- Drives the last gear stage of a robot's main joints from a clutch shaft.
- Shaft: splined ISO 14, 6 × 21 × 25, with a 30 mm shoulder at z = 0. It ends at z = 23.5 and has an M8 thread in its end.
- A countersunk washer, 31 mm across and 6 mm thick, retains the part.
- Mates, module 2.5, 20° pressure angle:
  - on two joints a 56-tooth idler at 94.95 mm centres, teeth from z = 0 to 27
  - on one joint a 116-tooth gear at 169.95 mm centres, teeth from z = 3 to 32
- The gear case's floor lies at z = 34.
- Ratio to the 116-tooth gear: 5.8:1.
- Peak torque 172 N m, reversing. Grease lubrication.
- 450 a year.

Twenty teeth follow from the ratio, 116 / 5.8, and at 20° they are not undercut. The pitch diameter is 50 mm, so 172 N m makes a tooth force of 6.9 kN. One length must suit both mates: 30 mm gives 27 mm of contact with either. The tooth root then sees 6900 / (27 × 2.5 × 0.32) = 320 MPa, which needs hardened 42CrMo4.

The blank is turned, broached for the splines, hobbed and hardened. The 21 mm bore is ground last, because that diameter centres the pinion on its shaft.

The washer sits in a recess 32 mm across and 6 mm deep, so nothing stands beyond the teeth and 4 mm stays free to the floor. The recess ends at z = 24, half a millimetre past the shaft's end, so the screw clamps the pinion against its shoulder. Under the tooth roots 5.9 mm of metal remains there.

The part in build123d (millimetres):

```python
"""Pinion. The end that meets the shaft's shoulder, z = 0 in the brief, is drawn at z = 13."""

from math import acos, cos, degrees, pi, radians, sin, sqrt, tan
from typing import NamedTuple
from build123d import *

LEAD_IN = 0.5


class Round(NamedTuple):
    """A turned piece from z = start upward: each step is a diameter and the z at which it ends."""

    start: float
    outside: list
    inside: list = []


def polar(r, angle, centre=(0, 0)):
    return centre[0] + r * cos(radians(angle)), centre[1] + r * sin(radians(angle))


MODULE = 2.5
PINION_TEETH = 20
BACKLASH = 0.07
PINION_START, PINION_END, WASHER_D, WASHER_T = 13, 43, 31, 6
PINION_BORE, SPLINE_D, SPLINE_WIDTH, SPLINES = 21, 25, 5, 6  # ISO 14, 6 x 21 x 25


def rounded(points):
    """A face through corners (x, y, radius)."""
    runs = []
    for before, corner, after in zip(points[-1:] + points[:-1], points, points[1:] + points[:1]):
        at, r = Vector(corner[:2]), corner[2] if len(corner) > 2 else 0
        u, v = ((Vector(p[:2]) - at).normalized() for p in (before, after))
        half = radians(u.get_angle(v)) / 2
        runs.append([at + u * (r / tan(half)), at + (u + v).normalized() * (r / sin(half) - r), at + v * (r / tan(half))] if r else [at])
    edges = []
    for run, following in zip(runs, runs[1:] + runs[:1]):
        if len(run) > 1:
            edges.append(Edge.make_three_point_arc(*run))
        if (run[-1] - following[0]).length > 1e-6:
            edges.append(Edge.make_line(run[-1], following[0]))
    return upward(Face(Wire(edges)))


def upward(face):
    return face if face.normal_at().Z > 0 else -face


def prism(face, z0, z1, draft=0, plane=Plane.XY):
    """The face, drawn from z0 to z1 and leaning in by the draft."""
    if not draft:
        return plane.location * Solid.extrude(Pos(0, 0, z0) * face, (0, 0, z1 - z0))
    solid = Solid.extrude_taper(face, (0, 0, abs(z1 - z0)), draft)
    return plane.location * Pos(0, 0, z0) * (solid if z1 > z0 else solid.mirror(Plane.XY))


def rod(d, z0, z1, at=(0, 0), plane=Plane.XY):
    return plane.location * Solid.make_cylinder(d / 2, abs(z1 - z0), Plane((*at, min(z0, z1))))


def profile(piece):
    """The half section (r, z) of a turned piece, anticlockwise, with a lead-in on each outer corner."""
    def side(steps):
        starts = [piece.start] + [z for _, z in steps]
        return [p for (d, z), z0 in zip(steps, starts) for p in ((d / 2, z0), (d / 2, z))]

    points = side(piece.outside) + side(piece.inside or [(0, piece.outside[-1][1])])[::-1]
    out = []
    for a, b, c in zip(points[-1:] + points[:-1], points, points[1:] + points[:1]):
        u, v = Vector(a) - Vector(b), Vector(c) - Vector(b)
        if b[0] and v.cross(u).Z > 0 and min(u.length, v.length) > 2.5 * LEAD_IN:
            out += [tuple(Vector(b) + w.normalized() * LEAD_IN)[:2] for w in (u, v)]
        else:
            out.append(b)
    return out


def half_section(points):
    points = profile(points) if isinstance(points, Round) else points
    return Face(Wire.make_polygon([(r, 0, z) for r, z in points]))


def gear_outline(teeth, module, backlash):
    """Involute teeth of 20 degrees, the first on +x."""
    pitch = module * teeth / 2
    base, tip, root = pitch * cos(radians(20)), pitch + module, pitch - 1.25 * module
    foot = max(base, root)

    def involute(r):
        return sqrt(max((r / base) ** 2 - 1, 0)) - acos(min(base / r, 1))

    def half(r):
        return degrees((pi * module / 2 - backlash) / 2 / pitch + involute(pitch) - involute(r))

    edges, flank = [], (foot, (foot + tip) / 2, tip)
    for k in range(teeth):
        a, b = 360 * k / teeth, 360 * (k + 1) / teeth
        edges.append(Edge.make_three_point_arc(*(polar(r, a - half(r)) for r in flank)))
        edges.append(Edge.make_line(polar(tip, a - half(tip)), polar(tip, a + half(tip))))
        edges.append(Edge.make_three_point_arc(*(polar(r, a + half(r)) for r in flank[::-1])))
        gap = [polar(foot, a + half(foot)), polar(root, a + half(foot)), polar(root, b - half(foot)), polar(foot, b - half(foot))]
        gap = gap if foot > root else gap[1:3]
        edges += [Edge.make_line(p, q) for p, q in zip(gap, gap[1:])]
    return upward(Face(Wire(edges)))


def tip_diameter(teeth, module=MODULE):
    return module * (teeth + 2)


def cut_teeth(teeth, z0, z1, module=MODULE, backlash=BACKLASH):
    """Cuts the tooth gaps into the blank that is being built."""
    add(rod(tip_diameter(teeth, module) + 10, z0, z1).cut(prism(gear_outline(teeth, module, backlash), z0 - 1, z1 + 1)), mode=Mode.SUBTRACT)


PINION = Round(PINION_START, [(tip_diameter(PINION_TEETH), PINION_END)], [(PINION_BORE, PINION_END - WASHER_T), (WASHER_D + 1, PINION_END)])


def spline_points(width=SPLINE_WIDTH, top=SPLINE_D / 2):
    """The outline of the splines, run on inward until their flanks meet."""
    root = width / 2 / tan(pi / SPLINES)
    return [tuple(Vector(x, y).rotate(Axis.Z, 360 * k / SPLINES))[:2] for k in range(SPLINES) for x, y in ((root, -width / 2), (top, -width / 2), (top, width / 2))]


with BuildPart() as part:
    revolve(half_section(PINION), Axis.Z)
    cut_teeth(PINION_TEETH, PINION_START, PINION_END)
    add(prism(rounded(spline_points()), PINION_START, PINION_END), mode=Mode.SUBTRACT)

result = part.part
```
